The magnet that opens a hoist's brake has its coil in a ring-shaped groove of a steel body. Something must insulate the coil's end from the groove's floor.

- The groove is 78 mm in diameter inside, 108 mm outside and 23 mm deep, with square corners.
- The winding covers the ring from 80 to 106 mm diameter. Its enamelled wire is 0.224 mm thick.
- The coil runs on 180 V DC, and on 360 V for the first 0.3 s. The steel is earthed.
- It gives off 45 W, part of which leaves through the floor.
- The insulation may take up to 1 mm of the groove's depth.
- It is laid in before the coil. Resin is then poured round both.
- 3,000 a year.

A flat ring is all that the groove's floor needs. It is cut from aramid paper on a steel-rule die, which is cheap to make and quick to run for 3,000 rings a year. Aramid paper keeps its strength at a hot coil's temperature, and the resin bonds to it.

The ring is 78.3 mm inside and 107.7 mm outside. That leaves 0.15 mm of play at each wall, so it drops in flat without buckling. It still reaches 0.85 mm past the winding at both edges, so no wire can meet bare steel at the floor.

At 0.5 mm thick it sees 360 V / 0.5 mm = 720 V/mm at the start, and more for a moment when the current is broken. Both are a small part of what the paper withstands. The thickness is there for handling and for the pressure of the wires. It uses half of the depth allowed, and a thicker ring would only hold back the coil's heat.

CAD program (CadQuery, mm):

```python
"""Coil washer. It insulates the coil from the groove's floor."""

import cadquery as cq

COIL_IN = 78
COIL_OUT = 108
COIL_WASHER_T, COIL_PLAY = 0.5, 0.3

outer = COIL_OUT - COIL_PLAY
inner = COIL_IN + COIL_PLAY
length = COIL_WASHER_T

result = cq.Workplane("XY").circle(outer / 2).circle(inner / 2).extrude(length)
```
